In a thin rotary joint, this piece connects the servo's four-armed horn to the module face that turns. With heights taken from the fixed side's mating plane, the horn's underside is at 16.6 mm, with M2 holes 15.8 mm from the axis and a 9 mm hub. The turning face lies between 7.2 and 10.4 mm, has M2 screws at 36.9 mm, and is open in the middle: 32.4 mm to its struts, 34.8 mm to its corners. The next module's face follows directly above with the same opening. A 37 mm bearing ring, 4 mm wide, sits from 10 to 14 mm and passes 2 N m of tilt. Fixed parts end at 3.8 mm near the rim; further in, the servo's cover stands up to 8.6 mm, as far as 23 mm from the axis, and slopes from there to 4.4 mm at 31 mm; the bearing's inner ring and its spigot stand up to 14 mm. Torque reaches 3.4 N m at stall. Make 15 a year.

The horn is above the face and the inserts for the face's screws are below it, so the carrier arches through the window. Four 14 mm arms run from the hub down to feet under the face. The feet are 2.4 mm thick, from 4.8 to 7.2 mm, which leaves 1.0 mm over the fixed rim. They take short 2 mm inserts.

Above the feet, shoes fill the window with 0.1 mm of play and reach 1.4 mm into the next module's opening. Its eight-sided shape takes the torque there, so the joint between modules cannot slip round.

The piece is PLA, printed upside down on the horn's seat in 0.1 mm layers, which makes the bearing's seat stand upright. The arms then rise only about 19° from the bed and the feet jut 5.6 mm past the shoes, so both are printed on support, and the feet are filed flat where the face lies on them. That seat is bored to 37.06 mm and the ring bonded against a 1 mm shoulder. Tilt of 2 N m gives 2000 / (π × 18.5² × 4) = 0.5 MPa in the bond.

The model, in CadQuery:

```python
"""Wrist carrier."""

import math
import cadquery as cq

PITCH = 101.6
HALF = PITCH / 2
FACE_WINDOW = 45.8
FACE = 3.2
BOARD_GUSSET_R = 34.8
WINDOW_FILLET = 8
SCREW_R = 36.9
M2_INSERT = 3
LUG_Z = 27
HORN_Z = 43.5
HORN_REACH = 18.5
HUB_HOLE = 9.4
PRESS, LEAD_IN = 0.08, 0.4  # a seat's default press fit, not used here as the ring is bonded; and the chamfer at its mouth
WRIST = 10.4
WRIST_SERVO_Z = 0.1 - LUG_Z  # the servo's bottom
SLEW, SLEW_Z, BOND = (30, 37, 4), 10, 0.06
KEY_H = 1.4
KEY_PLAY = 0.1
CARRIER_TOP = WRIST_SERVO_Z + HORN_Z
CARRIER_FOOT, CARRIER_R, CARRIER_ARM, CARRIER_HUB, CARRIER_SHOE = 2.4, 40.3, 14, 21.5, (30, 15.5)
CARRIER_SCREW_R = 15.8
CORNERS = (0, 90, 180, 270)


def turned(points, angle):
    c, s = math.cos(math.radians(angle)), math.sin(math.radians(angle))
    return [(u * c - v * s, u * s + v * c) for u, v in points]


def all_round(points):
    """The points of one corner, at all four."""
    return [p for angle in CORNERS for p in turned(points, angle)]


def octagon(diagonal, flat):
    """A square on its corner, with the corners cut off."""
    return all_round([(flat, flat - diagonal), (flat, diagonal - flat)])


def rounded(points, radius):
    """A polygon whose corners are rounded."""
    return cq.Sketch().polygon([*points, points[0]]).vertices().fillet(radius).reset()


def window(inset=0, gusset=BOARD_GUSSET_R):
    """The window of an active face, or what fits into it."""
    return rounded(octagon(FACE_WINDOW - inset * math.sqrt(2), gusset - inset), WINDOW_FILLET - inset)


SCREWS = all_round([(SCREW_R, 0)])


def bearing_seat(bearing, play=-PRESS):
    """A blind seat with its mouth at z = 0, and a lead-in."""
    r, width = (bearing[1] + play) / 2, bearing[2]
    return (
        cq.Workplane("XZ")
        .polyline([(0, 0), (0, -width), (r, -width), (r, -LEAD_IN), (r + LEAD_IN, 0)])
        .close()
        .revolve(360, (0, 0, 0), (0, 1, 0))
    )


foot_top, shoe_top = WRIST - FACE, WRIST + KEY_H
foot, knee, arm = foot_top - CARRIER_FOOT, BOARD_GUSSET_R, CARRIER_ARM / 2
seat, shoes, lead_in = bearing_seat(SLEW, BOND), window(KEY_PLAY), window(KEY_PLAY + CARRIER_TOP - shoe_top + LEAD_IN)

# the feet lie under the rotor's board, and the shoes fill its window and that of the next face
room = (
    cq.Workplane()
    .box(PITCH, PITCH, foot_top, centered=(True, True, False))
    .union(cq.Workplane().placeSketch(shoes).extrude(shoe_top - LEAD_IN))
    .union(
        cq.Workplane()
        .placeSketch(
            shoes.moved(cq.Location(cq.Vector(0, 0, shoe_top - LEAD_IN))),
            lead_in.moved(cq.Location(cq.Vector(0, 0, CARRIER_TOP))),
        )
        .loft()
    )
)

half = [(HALF, arm), (CARRIER_R - 1, arm), (CARRIER_SHOE[0] + 1, CARRIER_SHOE[1]), CARRIER_SHOE, (CARRIER_SHOE[0], arm)]
arms = cq.Workplane()  # four arms with hollow flanks
for angle in CORNERS:
    arms = arms.polyline(turned([*[(u, -v) for u, v in reversed(half)], *half], angle)).threePointArc(
        turned([(CARRIER_HUB, 0)], angle + 45)[0], turned([half[-1][::-1]], angle)[0]
    )
arms = arms.close().extrude(CARRIER_TOP)

screw_holes = (
    cq.Workplane()
    .pushPoints([*SCREWS, *all_round([(CARRIER_SCREW_R, 0)])])
    .circle(M2_INSERT / 2)
    .extrude(CARRIER_TOP)
)

carrier = (
    cq.Workplane("XZ")
    .polyline([
        (HORN_REACH + 0.5, CARRIER_TOP), (HUB_HOLE / 2, CARRIER_TOP), (HUB_HOLE / 2, SLEW_Z), (CARRIER_HUB, SLEW_Z),
        (knee - 2, foot), (CARRIER_R, foot), (CARRIER_R, shoe_top), (knee - 2, shoe_top),
    ])
    .radiusArc((HORN_REACH + 0.5, CARRIER_TOP), -24)
    .close()
    .revolve(360, (0, 0, 0), (0, 1, 0))
    .intersect(arms)
    .intersect(room)
    .cut(seat.rotate((0, 0, 0), (1, 0, 0), 180).translate((0, 0, SLEW_Z)))
    .cut(cq.Workplane().circle(SLEW[1] / 2 - 1).extrude(SLEW_Z + SLEW[2] + 0.3))  # clear of the inner ring
    .cut(screw_holes)
)

result = carrier
```
